When a palletizing robot swings too far, one pin under its turret runs into a folding steel tube on the base. Design that pin, for 300 robots a year. The turret's ductile iron lug has a 30 mm bore, 36 mm deep from its underside, with an 18 mm hole beyond for a drift.

Measured down from the lug's underside, the tube's centreline is at 24 mm, and the foot of the stop block, which the pin must never touch, begins at 41 mm. The tube is 30 mm in diameter and pushes sideways with 80 kN while it folds. The pin must outlast the tube and must not work loose.

Bending decides this pin. 80 kN at 24 mm is 1,920 N m, and on a 30 mm round that gives 1,920,000 / 2,651 = 724 MPa at the lug. Plain steel would bend before the tube had done its work, so I use quenched and tempered 42CrMo4. I estimate that it gives way only at about 140 kN.

It is a plain cylinder without a step or groove, as any notch would sit where the stress is highest. It is 71 mm long: 36 mm fill the bore and 35 mm hang below. That reaches 11 mm past the tube's centreline and leaves 6 mm over the block's foot.

The diameter is 30.07 mm. Liquid nitrogen shrinks the pin by only about 0.06 mm, so the lug is also warmed to 150 °C, which opens its bore by 0.04 mm and lets the pin slip in with 0.03 mm to spare. It is then held by the shrink fit alone, with no screw to loosen. The drift hole lets a damaged one be pushed out. The fit holds with some 80 kN, the turret's chin leaves only 76 mm free above the lug, and a rib on the turret's drum stands 11 mm from the drift's axis, so neither a hammer nor a jack has room there. Instead a steel bar is laid across the drift and drawn down by two M16 screws, one on each side of the lug, from a plate under the lug with a hole that lets the pin through. Each screw pulls with some 40 kN. Turning from bar with a chamfer at each end is all it needs.

The model, in CadQuery:

```python
"""Stop pin. z = 0 is the underside of the lug, and z points up into the bore."""

import cadquery as cq

LEAD_IN = 1
SHRINK = 0.07  # interference on the diameter: the pin goes in chilled, into the warmed lug
STOP_PIN_D = 30
STOP_PIN_L = 35
STOP_SHANK = 36

pin = (
    cq.Workplane("XY", origin=(0, 0, -STOP_PIN_L))
    .circle((STOP_PIN_D + SHRINK) / 2)
    .extrude(STOP_PIN_L + STOP_SHANK)
    .faces("<Z or >Z")
    .edges()
    .chamfer(LEAD_IN)
)

result = pin
```
